A music box's drum is a nickel-plated steel tube, 13 mm outside, 0.35 mm thick and slit along its length by a 0.2 mm seam; this cap closes its free end, keeps the seam from opening and carries that end on a fixed screw. The screw has a 90 degree cone point with a 1 mm flat tip, lies on the drum's axis, and a spring holds the drum against it with 1.6 N while it turns about four times a minute in a dry room. Measured from the tube's end, the nearest comb tooth begins 1.7 mm along, with its tip 6.86 mm from the axis, and must not be touched; 200,000 caps a year.

The cap needs a low-friction bearing and an accurate round groove, and acetal gives both in one moulding. The tube's end sits between a rim of 6.475 mm radius and a spigot of 6.115 mm. The rim is slightly smaller than the tube and closes it on the spigot, so the seam cannot spread. Both have a 0.3 mm lead-in.

The rim is 1.2 mm long, which leaves 0.5 mm to the first tooth. The spigot can be longer, 3 mm, because it lies inside the tube. It is cored to a wall of about 1.2 mm, like the flange, so the part cools evenly.

The bearing is a 90 degree cone, 3.4 mm wide at the mouth, which matches the screw and centres itself under the spring. It is 1.45 mm deep and would pierce the 1.2 mm flange, so a tapered boss behind it keeps 0.95 mm of material under its tip.

The model, in FreeCAD:

```python
"""Idle cap."""

from math import radians, tan
import FreeCAD as App
import Part
from FreeCAD import Vector

DRUM_R = 6.5
SHELL_T = 0.35
FLANGE_D, CAP_WALL, RIM_L, SPIGOT_L, GRIP, LEAD_IN = 14.8, 1.2, 1.2, 3, 0.05, 0.3
RIM_R, RIM_LEAD_ANGLE = DRUM_R - GRIP / 2, 30
SPIGOT_R = RIM_R - SHELL_T - 0.01  # the groove is as wide as the plated sheet: the spigot enters freely, and the rim closes the shell on it
CENTRE_D = 3.4
DRAFT = 1
FILLET = 0.4
PIVOT_TIP = 1


def plain_cap():
    """A flange on z = 0; below it a rim and a hollow spigot grip the shell between them, so that its seam cannot open."""
    bore_r = DRUM_R - SHELL_T - CAP_WALL
    profile = [
        (0, CAP_WALL),
        (FLANGE_D / 2, CAP_WALL),
        (FLANGE_D / 2, -RIM_L),
        (RIM_R + LEAD_IN * tan(radians(RIM_LEAD_ANGLE)), -RIM_L),  # the rim's mouth leads the shell in
        (RIM_R, LEAD_IN - RIM_L),
        (RIM_R, 0),
        (SPIGOT_R, 0),
        (SPIGOT_R, LEAD_IN - SPIGOT_L),
        (SPIGOT_R - LEAD_IN, -SPIGOT_L),
        (bore_r, -SPIGOT_L),
        (bore_r - SPIGOT_L * tan(radians(2 * DRAFT)), 0),
        (0, 0),
    ]
    wire = Part.makePolygon([Vector(r, 0, z) for r, z in profile + profile[:1]])
    cap = Part.Face(wire).revolve(Vector(0, 0, 0), Vector(0, 0, 1), 360)
    circles = [e for e in cap.Edges if isinstance(e.Curve, Part.Circle)]
    return cap.makeFillet(FILLET, [min(circles, key=lambda e: e.Curve.Radius)])


boss_r = CENTRE_D / 2 - FILLET
boss = Part.makeCone(boss_r, boss_r + CAP_WALL, CAP_WALL, Vector(0, 0, -CAP_WALL))

# 90 degree centre for the pivot screw
centre_bottom = CAP_WALL - (CENTRE_D / 2 - PIVOT_TIP / 4)
centre = Part.makeCone(PIVOT_TIP / 4, CENTRE_D / 2, CAP_WALL - centre_bottom, Vector(0, 0, centre_bottom))

result = plain_cap().fuse(boss).cut(centre).removeSplitter()
Part.show(result)
```
